This is the moving plate of a delta robot. Six ball studs carry it, and a turning tool spindle hangs in its middle. The datum is the tool axis and the plane of the balls. The balls stand in three pairs, 120 degrees apart, each pair 100 mm apart along a tangent at 50 mm radius. Their M8 studs have shoulders 23 mm from the ball's centre. Two 15 × 32 × 9 mm bearings with a 12 mm ring between them fill the axis from 14 mm below the plane to 16 above. A cap with its top at -12.5 mm clamps them by six M3 screws and a 3 mm dowel on a 20.5 mm radius. A 28 mm washer turns just above them. Vacuum arrives by an M5 fitting, 1 mm above the plane. The 12 mm ring leads it on into the spindle, and seals in the bore by two O-rings of 1 mm cord, 3.4 mm above and below the fitting's axis. Bearings and ring slide in from below. The tool load is 240 N at high acceleration. We need 200 a year.

Every gram here is accelerated at each pick, so I mill it from 7075-T6 and leave only what the joints need. Three bars, 14 × 14 mm and 54 mm long, take the studs: 100 less twice 23 gives their length, and 3 mm of metal stays beside each M8 thread. Between the bars the outline is cut back to 26 mm from the axis, and three 14 mm holes lighten the deck. One of those cut-backs gives the vacuum fitting its flat. The fitting's 4.2 mm drilling opens into the bore, and the upper O-ring, 0.2 mm proud, has to slide across its edge: a sharp one could cut it. So I round that edge by 0.3 mm, which is deeper than the O-ring stands out. The round ends 2.4 mm from the fitting's axis, and the seated O-rings begin at 2.9.

The 32 mm bore ends at a lip 29 mm across, which stops the upper outer ring and clears the turning washer. The underside ends at -11.7 mm, so the lower bearing stands 2.3 mm out. The cap stays 0.8 mm off and clamps the rings alone. Outline and bearing seat are cut in one set-up from below, which keeps them true. Hard anodising protects the surface. Bearing seat, dowel hole and threads are masked for it: a 0.05 mm layer grows outward by half its thickness, and would close the 32 mm bore by 0.05 mm.

The model, in FreeCAD:

```python
"""Platform."""

import math
import FreeCAD as App
import Part
from FreeCAD import Vector

ARMS = (240, 0, 120)  # directions of arms 1, 2 and 3
PAIR = 100  # between the balls of a pair
PLATFORM_R = 50
PITCH = {3: 0.5, 4: 0.7, 5: 0.8, 6: 1, 8: 1.25, 15: 1, 16: 2}
LEAD = 0.5
STUD_COLLAR = (17, 23)
STUD_TAP = 15
BAR = PAIR - 2 * STUD_COLLAR[1]  # between the studs' shoulders
PIN_PRESS = 0.02
DECK_T, NOTCH_R, NOTCH_W, NOTCH_CORNER = 14, 26, 20, 6
DECK_HOLE, DECK_HOLE_R = 14, 33
NAVE_D, NAVE_TOP, NAVE_LIP = 40, 18, 29
BEARING = (15, 32, 9, 21)  # 7002, a matched pair back to back: bore, outside, width, inner ring
AIR_Z = 1
AIR_RING = 12
STACK = [AIR_Z + side * (AIR_RING / 2 + BEARING[2]) for side in (-1, 1)]  # the pair's outer faces
CAP_D = 48
CAP_T = 4
CAP_LIP = 2.5
CAP_SCREW_R = 20.5
CAP_SCREWS = 6
CAP_TAP = 9
CAP_GAP = 0.8  # to the platform; matched rings may be 0.5 narrower together, and the cap still bears on them
CAP_Z = STACK[0] - CAP_LIP
NAVE_LOW = CAP_Z + CAP_T + CAP_GAP
CAP_PIN, CAP_PIN_DEPTH = (3, 10), 5.5  # the dowel that clocks the cap
AIR_TURN = 300
AIR_EDGE = 0.3  # round where the vacuum drilling opens into the bore: the upper O-ring slides across it


def polar(radius, degrees):
    return radius * math.cos(math.radians(degrees)), radius * math.sin(math.radians(degrees))


def circle_of(radius, count, start=0):
    return [polar(radius, start + 360 * k / count) for k in range(count)]


def turned_by(point, degrees):
    return App.Rotation(Vector(0, 0, 1), degrees).multVec(point)


CAP_HOLES, CAP_DOWEL = circle_of(CAP_SCREW_R, CAP_SCREWS, 30), polar(CAP_SCREW_R, 60)


def drills(points, d, z0, z1):
    """Vertical cylinders from z0 to z1."""
    return [Part.makeCylinder(d / 2, z1 - z0, Vector(x, y, z0)) for x, y in points]


def drill_along(origin, way, d, z0, z1):
    """A cylinder from z0 to z1, measured from origin along way."""
    return Part.makeCylinder(d / 2, abs(z1 - z0), origin + way * min(z0, z1), way)


def taps(points, d, z0, z1):
    """Blind tapped holes from the face at z0: thread to z1, and the tap drill three pitches further."""
    end = z1 + 3 * PITCH[d]
    return [a.fuse(b) for a, b in zip(drills(points, d, z0, z1), drills(points, tap_drill(d), z0, end))]


def reams(points, d, z0, z1):
    """Blind reamed holes from the face at z0: to size as far as z1, and drilled a little further."""
    return [a.fuse(b) for a, b in zip(drills(points, d, z0, z1), drills(points, round(d) - 0.2, z0, z1 + 1))]


def tap_drill(d):
    return round(d - PITCH[d] + 0.01, 1)


def deck_outline(z):
    near, far = PLATFORM_R - DECK_T / 2, PLATFORM_R + DECK_T / 2
    third = [Vector(near, -BAR / 2, z), Vector(far, -BAR / 2, z), Vector(far, BAR / 2, z), Vector(near, BAR / 2, z)]
    third += [turned_by(Vector(NOTCH_R, side * NOTCH_W / 2, z), 60) for side in (-1, 1)]
    return [turned_by(p, arm) for arm in sorted(ARMS) for p in third]


low = NAVE_LOW

# Deck, with the inner corners of its notches rounded
outline = deck_outline(-DECK_T / 2)
deck = Part.Face(Part.makePolygon(outline + outline[:1])).extrude(Vector(0, 0, DECK_T))
corners = [
    e for e in deck.Edges
    if e.BoundBox.ZLength > DECK_T / 2 and math.hypot(e.CenterOfMass.x, e.CenterOfMass.y) < PLATFORM_R - DECK_T / 2
]
deck = deck.makeFillet(NOTCH_CORNER, corners)

# Nave
platform = deck.multiFuse(drills([(0, 0)], NAVE_D, 0, NAVE_TOP) + drills([(0, 0)], CAP_D, low, 0)).removeSplitter()
platform = platform.cut(drills([(0, 0)], NAVE_LIP, low, NAVE_TOP) + drills(circle_of(DECK_HOLE_R, 3), DECK_HOLE, low, NAVE_TOP))
platform = platform.cut(
    drills([(0, 0)], BEARING[1], low, STACK[1])
    + taps(CAP_HOLES, 3, low, low + CAP_TAP)
    + reams([CAP_DOWEL], CAP_PIN[0] - PIN_PRESS, low, low + CAP_PIN_DEPTH)
)
platform = platform.cut(Part.makeCone(BEARING[1] / 2 + LEAD, BEARING[1] / 2, LEAD, Vector(0, 0, low)))

# Stud holes
for arm in ARMS:
    middle, along = Vector(*polar(PLATFORM_R, arm), 0), Vector(*polar(1, arm + 90), 0)
    platform = platform.cut(drill_along(middle, along, tap_drill(8), -BAR / 2, BAR / 2))
    for side in (-1, 1):
        platform = platform.cut(drill_along(middle, along, 8, side * BAR / 2, side * (BAR / 2 - STUD_TAP)))

# vacuum port, M5
port, outward = Vector(*polar(NOTCH_R, AIR_TURN), AIR_Z), Vector(*polar(1, AIR_TURN), 0)
platform = platform.cut(drill_along(port, outward, tap_drill(5), -NOTCH_R, 0))
platform = platform.cut(drill_along(port, outward, 5, -6, 0))
platform = platform.removeSplitter()

opening = Vector(*polar(BEARING[1] / 2, AIR_TURN), AIR_Z)
mouth = [e for e in platform.Edges if e.CenterOfMass.distanceToPoint(opening) < 0.5]
platform = platform.makeFillet(AIR_EDGE, mouth)

result = platform
Part.show(result)
```
